This is the hot face that welds foil to a microplate's wells, at up to 190 °C and 200 N. Centred on the press axis (x across, y to the rear), it must cover a field of wells of 105 × 69 mm and pass through a frame window of 117 × 84 mm; above it stand four 8 mm spacers with M4 screws at x ±50, y ±24, and a thermal cut-out at x 0, y 22 with M3 screws 24 mm apart. From the rear it takes two 200 W cartridges, 8 × 80 mm, with cold ends, a 5 mm probe and an M4 earth screw, and keys reach down through the parts above at x ±28 and 44, y 36, to lock cartridges and probe. It should warm by 150 K in under five minutes; make 1,500 a year.

Even heat and a quick start both point to aluminium: 6061-T6, milled and then coated. At 114 × 80 mm it covers the wells by at least 4 mm all round and clears the window by 1.5 and 2 mm. With 14 mm of height it weighs at most 0.345 kg, so 150 K takes 0.345 × 900 × 150 / 400 = 116 s before losses.

The cartridge bores lie at x ±28, near the middle of each half, so each one heats an equal share. They are 75 mm deep, which leaves the last 5 mm outside. Each ends in a 4 mm hole through the front, for a drift that knocks out a seized cartridge.

The probe's bore ends 40 mm in, at mid-depth. Set screws from above bear on the cold ends. The M4 holes stop 4.5 mm above the sealing face, which stays unbroken.

The model, in FreeCAD:

```python
"""Platen."""

import FreeCAD as App
import Part
from FreeCAD import Vector

PLATEN = (114, 80, 14)
PLATEN_R = 3
PLATEN_TAPS = {3: 7.5, 4: 9.5}
HEATER_X, HEATER_Z, HEATER_D, HEATER_IN, SENSOR_X, SENSOR_D, SENSOR_IN = 28, 6, 8, 75, 44, 5, 40
SET_SCREWS, KNOCK_OUT = [(x, 36) for x in (HEATER_X, -HEATER_X, SENSOR_X)], 4  # the screws bear on the cold ends
CUTOUT_Y, CUTOUT_PITCH, EARTH_X, EARTH_Z = 22, 24, -17, 7
CUTOUT_SCREWS = [(s * CUTOUT_PITCH / 2, CUTOUT_Y) for s in (1, -1)]
SPACERS = [(x, y) for x in (50, -50) for y in (24, -24)]
BACK = Vector(0, 1, 0)
FRONT = Vector(0, -1, 0)
UP = Vector(0, 0, 1)


def holes(body, points, axis, d, depth):
    """Holes into a face that looks along axis."""
    return body.cut([Part.makeCylinder(d / 2, depth, Vector(*p), axis * -1) for p in points])


width, depth, height = PLATEN
platen = Part.makeBox(width, depth, height, Vector(-width / 2, -depth / 2, 0))
platen = platen.makeFillet(PLATEN_R, [e for e in platen.Edges if abs(e.Length - height) < 1e-6])

cone_start, cone_end = HEATER_IN + 0.45, HEATER_IN + 1.65
for s in (1, -1):  # each bore ends in a hole for a drift
    mouth = Vector(s * HEATER_X, depth / 2, HEATER_Z)
    bore = Part.makeCylinder(HEATER_D / 2, cone_start, mouth, FRONT)
    cone = Part.makeCone(HEATER_D / 2, KNOCK_OUT / 2, cone_end - cone_start, mouth + FRONT * cone_start, FRONT)
    drift = Part.makeCylinder(KNOCK_OUT / 2, depth - cone_end, mouth + FRONT * cone_end, FRONT)
    platen = platen.cut(bore.fuse(cone).fuse(drift))

platen = holes(platen, [(SENSOR_X, depth / 2, HEATER_Z)], BACK, SENSOR_D + 0.1, SENSOR_IN)
platen = holes(platen, [(EARTH_X, depth / 2, EARTH_Z)], BACK, 4, PLATEN_TAPS[4])
platen = holes(platen, [(x, y, height) for x, y in SPACERS], UP, 4, PLATEN_TAPS[4])
platen = holes(platen, [(x, y, height) for x, y in SET_SCREWS + CUTOUT_SCREWS], UP, 3, PLATEN_TAPS[3])

result = platen.removeSplitter()
Part.show(result)
```
